Design the sloping roof that closes a toy robot's torso and carries its neck and head.

- Datum: centre of the torso's top; x left, y back, z up.
- Below: the torso is 46 × 34 mm outside. Its top edge is turned in as a ledge at z = 0, with slots for 2.5 mm tabs at y = ±8.5 on both sides and at x = ±8.5 in front. The slots suit sheet whose inner faces lie at x = ±22.25 and y = −16.25.
- Above: a round neck, 20.5 mm across, stands at z = 5. Two tabs come down through it from the head, 5 mm wide and 0.25 mm thick, with inner faces at x = ±7.25, and fold outward under the cap.
- Load: the whole toy, up to 150 g, is lifted by its head.
- In full view, black; no sharp edges.
- Quantity: 2,000 a year.

A roof with four slopes can't be folded from one sheet without open corners, so I draw it from 0.25 mm tinplate. At 5 mm high it is a shallow draw.

The rim is 45 × 33 mm, which leaves a step of 0.5 mm to the torso all round. The top is a flat of 27 × 21 mm, just deep enough for the 20.5 mm neck to stand on. Between them the sides slope at about 24° and the front and back at about 36°. All outer edges are rounded to 1.2 mm, which suits the draw and small hands.

The rim is trimmed round six tabs that go through the torso's ledges and fold inward. Two slots, 5.3 mm wide, are pierced in the flat for the head's tabs. Folded beneath, these clamp head, neck and cap together, so lifting the toy by its head pulls on 10 mm of tab width.

The model, in CadQuery:

```python
"""Shoulder cap."""

import cadquery as cq

SIDES = (1, -1)  # left, right
TIN = 0.25  # tinplate: steel DC01, tinned
BEND = 0.2
FOLD = TIN + BEND
TAB_W, TAB_L, SLOT_PLAY = 2.5, 1.6, 0.15
PLAY = 0.1
TORSO_W = 46
TORSO_D = 34
CAP_W, CAP_D, CAP_H, CAP_R = TORSO_W - 1, TORSO_D - 1, 5, 1.2
CAP_TOP_W, CAP_SKIRT, CAP_TAB = 27, 0.3, 8.5
CAP_TOP_D = 21
NECK_TAB_X = 7.5
NECK_TAB_W = 5


def tab(width=TAB_W, length=TAB_L):
    """A tab that reaches through the next sheet, folded over it towards -X."""
    corner = min(0.4 * width, 0.7 * length)
    bend_z = BEND - TIN
    return (
        cq.Workplane("XZ")
        .moveTo(0, 0)
        .lineTo(TIN, 0)
        .lineTo(TIN, bend_z)
        .tangentArcPoint((-BEND, bend_z - FOLD), relative=False)
        .lineTo(-BEND - length, bend_z - FOLD)
        .lineTo(-BEND - length, bend_z - BEND)
        .lineTo(-BEND, bend_z - BEND)
        .tangentArcPoint((0, bend_z), relative=False)
        .close()
        .extrude(width / 2, both=True)
        .edges("|Z")
        .edges("<X")
        .fillet(corner)
    )


def cap_tabs():
    """Place and turn of each tab on the cap's lower edge."""
    sides = [(s * (CAP_W / 2 - TIN), y, 90 - s * 90) for s in SIDES for y in (-CAP_TAB, CAP_TAB)]
    return sides + [(s * CAP_TAB, TIN - CAP_D / 2, -90) for s in SIDES]


def cap_form(inset):
    """The cap as a solid, with its skirt run on; inset by one thickness it is the punch."""
    skirt = (CAP_W - 2 * CAP_R, CAP_D - 2 * CAP_R)
    core = (
        cq.Workplane("XY", origin=(0, 0, -CAP_H))
        .rect(*skirt)
        .workplane(offset=CAP_H + CAP_SKIRT)
        .rect(*skirt)
        .workplane(offset=CAP_H - CAP_R - CAP_SKIRT)
        .rect(CAP_TOP_W, CAP_TOP_D)
        .loft(ruled=True)
    )
    shells = core.shell(CAP_R - inset).val().Shells()
    skin = max(shells, key=lambda shell: shell.Area())
    return cq.Workplane(obj=cq.Solid.makeSolid(skin))


part = (
    cap_form(0)
    .cut(cap_form(TIN))
    .intersect(cq.Workplane("XY").box(2 * CAP_W, 2 * CAP_D, 2 * CAP_H, centered=(True, True, False)))
)

for x, y, turn in cap_tabs():
    part = part.union(tab().rotate((0, 0, 0), (0, 0, 1), turn).translate((x, y, 0)))

# slots for the neck's tabs, with room behind them
slot_t = BEND + TIN + PLAY
slots = (
    cq.Workplane("XY", origin=(0, 0, CAP_H))
    .pushPoints([(s * (NECK_TAB_X + BEND - slot_t / 2), 0) for s in SIDES])
    .rect(slot_t, NECK_TAB_W + 2 * SLOT_PLAY)
    .extrude(FOLD + PLAY, both=True)
)

result = part.cut(slots)
```
